In a ball-chipping robot, a solenoid pulls a cross pin backwards, and a shovel in front swings up. This part joins pin, pivot and shovel on the right side. Six a year.

All positions are from the pivot axis (ahead/behind, above/below).
- Pivot: a fixed 3 mm pin, reaching in from a side wall.
- Cross pin: 6 mm, 1 behind and 21 above. It must slide in from the side at assembly.
- Shovel arm: flat outer face with two 3 mm dowels, 15.9 ahead and 9.9 below, and 5.3 ahead and 0.7 above. An M3 thread lies midway.
- Side wall: 4.5 mm outside the arm's face.
- The base plate's top is 14 below; at rest the shovel must be held up from it.
- A 22 mm motor lies behind, its closest point 15.7 behind and 11 above. The swing reaches 26°.
- Load: half of a 500 N blow on the shovel, square to the arm, 12 mm beyond the front dowel.

One flat plate can tie all these points together, so I mill it from 7075, 4 mm thick, which leaves 0.5 mm to the side wall.

The outline is a band drawn round the points: 5.5 mm radius at the cross pin, 4 mm at the pivot and 3.6 mm at the front dowel. A heel reaches down to the base plate, 14 mm below the pivot, and holds the shovel at rest without another stop. The slim rear edge keeps clear of the motor at 26°.

The dowels carry the blow. With 250 N acting 12 mm beyond the front one and 15 mm between them, the front dowel sees 250 × 27 / 15 = 450 N. On 3 × 4 mm that is 38 MPa. Their bores are 3.02 mm, so shovel and lever stay aligned. The screw only clamps, and is sunk flush because of the narrow gap. The pivot bore is 3.1 mm and the cross pin's 6.05 mm, for a slip fit.

The model, in FreeCAD:

```python
"""Right chip lever."""

from math import asin, atan2, cos, hypot, radians, sin

import FreeCAD as App
import Part
from FreeCAD import Vector

BASE_Z = 4
BASE_T = 3
BASE_TOP = BASE_Z + BASE_T
SHOVEL_EDGE = (-77, 3)
SHOVEL_ANGLE = 45
SHOVEL_T = 7
ARM_DOWELS = (15, 30)
ARM_SCREW = 22.5
ARM_DOWEL_D = 3
PIVOT, CROSS_PIN, LEVER_T = (-48, 21), (-47, 42), 4
PIVOT_D = 3
CROSS_PIN_D = 6
CLEAR = {2: 2.4, 2.5: 2.9, 3: 3.4}
SUNK_HEAD = 2.24  # ISO 10642: head over thread diameter


def polar(r, angle, across=0):
    """The point r along a direction and `across` to its left."""
    a = radians(angle)
    return (r * cos(a) - across * sin(a), r * sin(a) + across * cos(a))


def about(origin, points):
    """Points measured from another origin."""
    return [(p[0] - origin[0], p[1] - origin[1], *p[2:]) for p in points]


def band_face(circles):
    """The face inside a band laid anticlockwise round circles (x, y, r)."""
    following = circles[1:] + circles[:1]
    runs = []
    for (x0, y0, r0), (x1, y1, r1) in zip(circles, following):
        way = atan2(y1 - y0, x1 - x0) + asin((r0 - r1) / hypot(x1 - x0, y1 - y0))
        out = Vector(sin(way), -cos(way), 0)
        runs.append((Vector(x0, y0, 0) + out * r0, Vector(x1, y1, 0) + out * r1))
    edges = []
    for (a, b), (c, _), (x, y, r) in zip(runs, runs[1:] + runs[:1], following):
        edges.append(Part.LineSegment(a, b).toShape())
        centre = Vector(x, y, 0)
        middle = centre + ((b - centre) + (c - centre)).normalize() * r
        edges.append(Part.Arc(b, middle, c).toShape())
    return Part.Face(Part.Wire(edges))


def drilled(at, along, d, depth):
    return Part.makeCylinder(d / 2, depth, Vector(*at), Vector(*along))


def sunk(at, along, size, depth):
    head = SUNK_HEAD * size / 2
    return drilled(at, along, CLEAR[size], depth).fuse(Part.makeCone(head, 0, head, Vector(*at), Vector(*along)))


*LEVER_DOWELS, LEVER_SCREW = about(about(SHOVEL_EDGE, [PIVOT])[0], [polar(s, SHOVEL_ANGLE, -SHOVEL_T / 2) for s in (*ARM_DOWELS, ARM_SCREW)])
LEVER_PIN, PIVOT_BORE, LEVER_DOWEL_BORE = about(PIVOT, [CROSS_PIN])[0], PIVOT_D + 0.1, ARM_DOWEL_D + 0.02
CROSS_PIN_BORE = CROSS_PIN_D + 0.05  # the pin slips through both levers


def lever_outline():
    heel = BASE_TOP - PIVOT[1] + 1.5
    return band_face([(-13, heel, 1.5), (-9, heel, 1.5), (0, 0, 4), (*LEVER_PIN, 5.5), (*LEVER_DOWELS[0], 3.6)])


side = 1

part = lever_outline().extrude(Vector(0, 0, side * LEVER_T))
part = part.cut(drilled((0, 0, 0), (0, 0, side), PIVOT_BORE, LEVER_T))
part = part.cut(drilled((*LEVER_PIN, 0), (0, 0, side), CROSS_PIN_BORE, LEVER_T))
for dowel in LEVER_DOWELS:
    part = part.cut(drilled((*dowel, 0), (0, 0, side), LEVER_DOWEL_BORE, LEVER_T))
part = part.cut(sunk((*LEVER_SCREW, side * LEVER_T), (0, 0, -side), 3, LEVER_T))

result = part
Part.show(result)
```
